A battery holder has to hang under the circuit board of a small indoor toy, and this part joins the two.

The holder's back is flat, 48.6 mm wide and 52 mm long. Measured from its centre, rear positive, windows for leads and springs begin at +20.9 mm and must stay open. The board above is smooth from -13.2 mm rearward to those windows. Further forward, soldered lead tails stand 1.2 mm down from it, over the holder, and must not touch the holder. Keep the gap between board and holder to 2 mm at most, for ground clearance.

Holder and cells weigh 56 g. Children change the cells by hand with the holder in place. The circuit board offers no screw holes for this joint. Quantity: 5,000 a year.

With no screws available and a gap to fill, double-sided foam tape does both jobs. It is blanked on a steel-rule die, which is cheap enough for 5,000 pieces.

The thickness is 1.5 mm, which keeps the holder 0.3 mm off the 1.2 mm lead tails and stays inside the 2 mm gap.

The pad is 44 mm wide and 32 mm long. Placed from -12.2 to +19.8 mm, it lies wholly on smooth board, 1.0 mm behind the nearest tail and 1.1 mm short of the windows.

The hanging weight is small: 0.55 N over 1,400 mm² is 0.4 kPa. The area is there for the hands that pull cells out. The corners are rounded to 2 mm.

The part in FreeCAD (millimetres):

```python
"""Holder pad. The origin is the pad's own centre, 3.8 mm behind the holder's; z = 0 is the face on the holder's back."""

import FreeCAD as App
import Part
from FreeCAD import Vector

PAD = (44, 32, 1.5)
PAD_R = 2

pad = Part.makeBox(*PAD, Vector(-PAD[0] / 2, -PAD[1] / 2, 0))
corners = [e for e in pad.Edges if e.BoundBox.ZLength > PAD[2] / 2]
pad = pad.makeFillet(PAD_R, corners)

result = pad
Part.show(result)
```
